- The touching face of a robot fingertip. It passes contact to a force sensor that reads 0.2 to 20 N and must be pressed in its middle only.
- Datum: the fingertip's last joint axis, and a seam plane through it that divides tip and pad.
- The sensor is 7.6 mm across, its face in the seam plane and its middle 26 mm from the axis. The fingertip's own face lies 0.3 mm behind the seam.
- The sensor's tail, 5.6 mm wide, runs back to 14 mm from the axis. Over its last 1.4 mm, two crimps stand 0.3 mm in front of the seam.
- The fingertip has two lugs, 3.1 to 4.7 mm either side of centre, rounded to 2 mm about a hole of 2.3 mm. That hole lies 17.8 mm from the axis and 2.2 in front of the seam.
- At the seam the fingertip is 14 mm wide, and it closes to a round end 33 mm from the axis. In front of the seam, all of it but the lugs ends at a shoulder 13.5 mm from the axis, where the pad takes over.
- Up to 4.2 N may fall anywhere on the pad, even at its end.
- 80 a year; must come off with a hand tool.

If the pad were fixed, part of the touch would bypass the sensor. So it swings on the lugs: a headless M2 x 10 screw forms its thread in the pad's middle tongue and turns freely in the lugs.

A round puck, 4 mm across, meets the sensor's middle. The face around it is sunk 0.3 mm, so nothing else touches the sensor. The sunk face runs on over the tail, and is 0.9 mm deep at the crimps. The heel behind the hinge stops the pad from swinging outward; a touch on that short end is not read.

The hinge is 8.2 mm from the puck. A 4.2 N push at the very end therefore gives 4.2 x 15.4 / 8.2 = 7.9 N on the sensor, well inside its range.

One side has a 2.3 mm hole to let the screw in. The outside carries on the fingertip's curve. Printed upright on its root in PLA, at 0.1 mm layers, puck and rim need no support.

The part in build123d (millimetres):

```python
"""Finger pad."""

import math
from build123d import *

TAPPER = 2
NECK_TAPPER = 2.9
SCREW_HOLES = {TAPPER: (4.4, 2.3, 1.6), NECK_TAPPER: (6.2, 3.3, 2.3)}
PILOT = SCREW_HOLES[TAPPER][2]
PLAY = 0.2
FAR = 60
HEAD_Y = 1.4
END_ROWS = [(-5, -7.2, 7.2, -6.8, 7, 2.6), (8, -7.1, 7.1, -6.8, 7, 2.5), (14, -7, 7, -7.2, 6.6, 2.4), (21, -6.8, 6.8, -7.7, 5.6, 2.3), (26, -6.4, 6.4, -7, 4.6, 2.3),
            (29.5, -5.6, 5.6, -5.4, 3.6, 2.2), (31.8, -4, 4, -3.5, 2.5, 2.1), (32.9, -2, 2, -1.7, 1.3, 2), (33.2, -0.6, 0.6, -0.7, 0.4, 2)]
FINGER_CHEEK = 6.9
END_STRAP = (-4.3, (9.5, 3))
PAD_HINGE = (-2.2, 4.3)
PAD_LUGS = (3.1, 4.7)
PAD_LUG_R = 2
FINGER_TIP = dict(rows=END_ROWS, cheek=FINGER_CHEEK, bridge=7.5, strap=END_STRAP, head=HEAD_Y, pad=13.5, seam=0, sensor=26)
FSR_D = 7.6
FSR_T = 0.3
PUCK_D = 4
FSR_WINDOW = 2.2
HEEL_ROOM = 0.9
UP = (Align.CENTER, Align.CENTER, Align.MIN)
CUT, KEEP = Mode.SUBTRACT, Mode.INTERSECT


def facing(at, way):
    """A place whose z axis points the given way."""
    return Plane(at, z_dir=way).location


def pad_hinge(tip):
    return Pos(0, tip["seam"] + PAD_HINGE[0], tip["pad"] + PAD_HINGE[1])


def block(x, y, z, mode=Mode.ADD):
    """A box between two limits on each axis; one number stands for that much to each side."""
    limits = [sorted(v) if isinstance(v, tuple) else (-v, v) for v in (x, y, z)]
    with Locations(tuple(low for low, _ in limits)):
        Box(*(high - low for low, high in limits), align=Align.MIN, mode=mode)


def rod(start, end, d, mode=Mode.ADD):
    way = Vector(end) - Vector(start)
    with Locations(facing(start, way)):
        Cylinder(d / 2, way.length, align=UP, mode=mode)


def profile(plane, corners, rounds=()):
    """A polygon on a plane; rounds are (corner number, radius)."""
    with BuildSketch(plane) as sketch:
        Polygon(*corners, align=None)
        for k, r in rounds:
            fillet(sketch.vertices().sort_by_distance((*corners[k], 0))[0], r)
    return sketch.sketch


def across(corners, x0, x1, mode=Mode.ADD, rounds=()):
    """A side profile of (y, z) corners, from x0 to x1."""
    extrude(profile(Plane.YZ.offset(x0), corners, rounds), x1 - x0, dir=(1, 0, 0), mode=mode)


def between(rows, share):
    """The row at a share of the way through the rows, on curves that never overshoot them."""
    steps = [math.dist(a[:1] + a[-5:-1], b[:1] + b[-5:-1]) for a, b in zip(rows, rows[1:])]
    return blend(rows, steps, share * sum(steps))


def blend(rows, steps, s):
    rates = [[(v - u) / h for u, v in zip(a, b)] for a, b, h in zip(rows, rows[1:], steps)]
    slopes = [rates[0], *([2 * p * q / (p + q) if p * q > 0 else 0 for p, q in zip(a, b)] for a, b in zip(rates, rates[1:])), rates[-1]]
    k = 0
    while k < len(steps) - 1 and s > steps[k]:
        s, k = s - steps[k], k + 1
    t, h = s / steps[k], steps[k]
    return [(1 + 2 * t) * (1 - t) ** 2 * a + t * (1 - t) ** 2 * h * p + t * t * (3 - 2 * t) * b + t * t * (t - 1) * h * q for a, b, p, q in zip(rows[k], rows[k + 1], slopes[k], slopes[k + 1])]


def full(angle, n):
    """A point of the unit outline of fullness n: 2 is a circle, 5 nearly a square."""
    c, s = math.cos(angle), math.sin(angle)
    r = (abs(c) ** n + abs(s) ** n) ** (-1 / n)
    return r * c, r * s


def oval(z, x0, x1, y0, y1, n):
    spots = [full(math.pi / 2 + k * math.pi / 10, n) for k in range(20)]
    points = [((x0 + x1 + u * (x1 - x0)) / 2, (y0 + y1 + v * (y1 - y0)) / 2, z) for u, v in spots]
    return Wire([Edge.make_spline(points, periodic=True, parameters=list(range(21)))])


def skin(rows):
    """A smooth solid along z through the rows."""
    count = 2 * len(rows)
    return Solid.make_loft([oval(*between(rows, k / count)) for k in range(count + 1)])


def pad_lugs(tip, gap, mode):
    _, y, z = pad_hinge(tip).position
    r, root = PAD_LUG_R + gap, tip["seam"] + FSR_T
    for s in (-1, 1):
        across([(y - r, z - r), (y - r, z + r), (root, z + r), (root, z - r)], *sorted((s * (PAD_LUGS[0] - gap), s * (PAD_LUGS[1] + gap))), mode, [(0, r - 0.1), (1, r - 0.1)])


tip = FINGER_TIP

seam = tip["seam"]
with BuildPart() as part:
    add(skin(tip["rows"]))
    block(FAR, (-FAR, seam), (tip["pad"] + PLAY, FAR), KEEP)
    with BuildSketch(Plane.XZ.offset(-seam)), Locations((0, tip["sensor"])):
        Circle(FSR_D / 2 + PLAY)
        Rectangle(2 * (PAD_LUGS[0] - PLAY), FAR, align=(Align.CENTER, Align.MAX))
        Circle(PUCK_D / 2, mode=CUT)
    extrude(amount=FSR_T, mode=CUT)
    block(PAD_LUGS[0] - PLAY, (seam - HEEL_ROOM, seam), (0, tip["pad"] + FSR_WINDOW + PLAY), CUT)
    pad_lugs(tip, PLAY, CUT)
    with Locations(pad_hinge(tip)):
        rod((-PAD_LUGS[0], 0, 0), (PAD_LUGS[0], 0, 0), PILOT, CUT)
        rod((-FAR, 0, 0), (-PAD_LUGS[1], 0, 0), SCREW_HOLES[TAPPER][1], CUT)

result = part.part
```
